The job: a gear wheel that takes its drive low in a servo's gearbox and passes it to a pinion higher up on the same axis. Heights are from the servo's underside.

It is driven by a 12-tooth pinion, module 0.3, 20°, shift +0.45, with free teeth from 28.4 to 30.25, 9.1 mm away; reduction about 4.1. It sits on a hard 13-tooth pinion, module 0.3, shift +0.45, turned down to 4.1 mm across between 32.8 and 34.85.

A fixed hood stands on its axis: 7.2 mm across up to 30.1, then 4.2 mm up to 32.8. Another wheel turns below, top at 28.4, and one above, underside at 35.4. On the neighbouring axis a 5.9 mm pinion starts at 30.4. Gears may float by 0.2 mm. At stall it carries 0.31 N·m, both ways, greased. 20,000 a year.

The drive comes in below 30.25 but the pinion starts at 32.8, with a fixed hood between. A flat wheel cannot join them, so this one is a cup with its teeth round the mouth.

It has 49 teeth, 1.3 mm wide, from 28.8 to 30.1. Tooth force is 0.31 N·m/7.35 mm = 42 N. The cup is 9.6 mm outside and 7.8 mm inside, which clears the hood by 0.3 mm and leaves a 0.9 mm wall. Its inner floor lies at 33.05, 0.25 mm over the hood.

The 1.8 mm floor has a broached, toothed hole. It is 0.02 mm tight on the pinion's tips, while the flanks carry the torque. A lead-in at the top guides the press.

I turn it from 42CrMo4 and hob it. The steel stays at about 30 HRC, so it gives slightly on the hard pinion instead of cracking.

The part in build123d (millimetres):

```python
"""Second wheel. A cup with teeth round its mouth, which covers the hood. The mouth faces down at z = 0, which is 28.8 above the servo's underside."""

from collections import namedtuple
from math import acos, cos, radians, sin, tan
from build123d import *

PRESSURE_ANGLE = 20
Gear = namedtuple("Gear", "module teeth shift topping thinner", defaults=(0, 0.02))
WHEEL_2 = Gear(0.3, 49, -0.62)
PINION_2 = Gear(0.3, 13, 0.45, 0.05)


def tip_d(gear):
    return gear.module * (gear.teeth + 2 + 2 * (gear.shift - gear.topping))


def root_d(gear):
    return gear.module * (gear.teeth - 2.5 + 2 * gear.shift)


def spigot_d(pinion):
    """A pinion's teeth are turned down to this where its wheel sits on them."""
    return round(root_d(pinion) + 2.2 * pinion.module, 1)


def pilot_d(pinion):
    """Its wheel is drilled to this before it is broached, which clears the fillets at the pinion's roots."""
    return round(root_d(pinion) + 0.7 * pinion.module, 1)


LEAD_IN = 0.3
WHEEL_2_Z = (28.8, 30.1)
CUP_TOP_Z = (33.05, 34.85)
CUP_D, CUP_BORE = 9.6, 7.8
METAL_PRESS = 0.02
EDGE = 0.15  # how much wider the lead-in's mouth is than the pinion's turned-down teeth, on the diameter
UP, DOWN = (Align.CENTER, Align.CENTER, Align.MIN), (Align.CENTER, Align.CENTER, Align.MAX)


def span(heights):
    return heights[1] - heights[0]


def teeth(gear, outside=None):
    """Involute teeth, the first on +X; outside cuts them short."""
    count, pitch_r = gear.teeth, gear.module * gear.teeth / 2
    base_r, root_r, tip_r = pitch_r * cos(radians(PRESSURE_ANGLE)), root_d(gear) / 2, (outside or tip_d(gear)) / 2
    thickness = gear.module * (radians(90) + 2 * gear.shift * tan(radians(PRESSURE_ANGLE))) - gear.thinner

    def involute(r):
        pressure = acos(min(base_r / r, 1))
        return tan(pressure) - pressure

    def point(r, side, tooth=0):
        turn = radians(360 * tooth / count) + side * (thickness / (2 * pitch_r) + involute(pitch_r) - involute(r))
        return r * cos(turn), r * sin(turn)

    foot_r = max(base_r, root_r)
    with BuildLine() as tooth:
        for side in (-1, 1):
            Spline(*[point(foot_r + (tip_r - foot_r) * k / 4, side) for k in range(5)])
            if foot_r > root_r:
                Line(point(root_r, side), point(foot_r, side))
        ThreePointArc(point(tip_r, -1), point(tip_r, 0), point(tip_r, 1))
        ThreePointArc(point(root_r, 1), point(root_r, 0, 0.5), point(root_r, -1, 1))
    with BuildSketch() as outline:
        add(Face(Wire([edge.rotate(Axis.Z, 360 * k / count) for k in range(count) for edge in tooth.edges()])))
    return outline.sketch


def toothed_hole(pinion):
    """The broached hole of a wheel: tight on the tips of its pinion's turned-down teeth, and size on size on their flanks, which carry the torque."""
    with BuildSketch() as hole:
        add(teeth(pinion, spigot_d(pinion) - METAL_PRESS))
        Circle(pilot_d(pinion) / 2)
    return hole.sketch


def mouth_d(its_pinion):
    """The lead-in of a toothed hole reaches past the ends of its tooth spaces."""
    return spigot_d(its_pinion) + EDGE


def pinion_seat(its_pinion, height):
    """A toothed hole from z = 0 up, with its lead-in at the top, to be taken out of a wheel."""
    with BuildPart() as seat:
        extrude(toothed_hole(its_pinion), height)
        with Locations((0, 0, height)):
            Cone(1, mouth_d(its_pinion) / 2, mouth_d(its_pinion) / 2 - 1, align=DOWN)
    return seat.part


CUP_DEPTH, CUP_H = (z - WHEEL_2_Z[0] for z in CUP_TOP_Z)

with BuildPart() as wheel:
    extrude(teeth(WHEEL_2), span(WHEEL_2_Z))
    Cylinder(CUP_D / 2, CUP_H, align=UP)
    chamfer(wheel.edges().group_by(Axis.Z)[-1], LEAD_IN)
    Cylinder(CUP_BORE / 2, CUP_DEPTH, align=UP, mode=Mode.SUBTRACT)
    add(pinion_seat(PINION_2, CUP_H), mode=Mode.SUBTRACT)

result = wheel.part
```
